Pilots open a port on a drone's video housing to take out the memory card, then close it again before flying over water. This seal lies under the port's flat cover.

- Port: 13.2 × 8 mm, corner radius 1.1 mm.
- Seat round the port: 1.5 mm wide on all sides, 0.8 mm deep, outer corner radius 2.6 mm.
- The screwed cover must come to rest on the housing's metal, not on the seal.
- Tight at 1 m depth, in fresh and salt water, from -10 to 40 °C, after many openings.
- A USB-C plug's body, 12.35 × 6.5 mm, must still pass.
- One per drone, 1,000 a year.

Repeated opening asks for a material that springs back, also in the cold, so I take silicone. The seal is a flat ring and can be laser-cut from sheet without a die.

It is 1 mm thick in a 0.8 mm seat. When the cover meets the metal, the ring is squeezed by 20%, however hard the screws are turned. That rests on the sheet's thickness: ordinary 1 mm sheet can vary by about 0.2 mm, and at 0.8 mm it would not be squeezed at all. So the sheet must be ordered at 1 ± 0.1 mm, which gives 11 to 27%. The seat has no wall toward the port, so the surplus of a thicker ring swells that way and doesn't hold the cover off the metal.

Silicone doesn't shrink when squeezed; it spreads. The ring is therefore narrower than its seat: 15.8 × 10.6 mm outside, with a 13.4 × 8.2 mm opening. That makes it 1.2 mm wide, with 0.2 mm of play at the outside and 0.1 mm at the port. Its section of 1.2 × 1 mm then just fills the seat's 1.5 × 0.8 mm.

The opening is wider than the port. If the ring slides against one side of its seat, it stands 0.1 mm into the port at the other. At worst 13.1 × 7.9 mm stay free, which still passes the card and the plug's 12.35 × 6.5 mm. The corner radii follow those of port and seat.

The part in CadQuery (millimetres):

```python
"""Top gasket."""

import cadquery as cq

SEAL_T = 1
GASKET_PLAY = 0.2
DATA_PORT = (13.2, 8, 1.1)
PORT_RIM = 1.5  # the seat of each port's seal


def data_port(rim):
    """The way to the transmitter's USB socket and card slot, wider by rim all round."""
    width, length, radius = DATA_PORT
    return (
        cq.Workplane("XY")
        .rect(width + 2 * rim, length + 2 * rim)
        .extrude(SEAL_T)
        .edges("|Z")
        .fillet(radius + rim)
    )


gasket = data_port(PORT_RIM - GASKET_PLAY).cut(data_port(0.1))

result = gasket
```
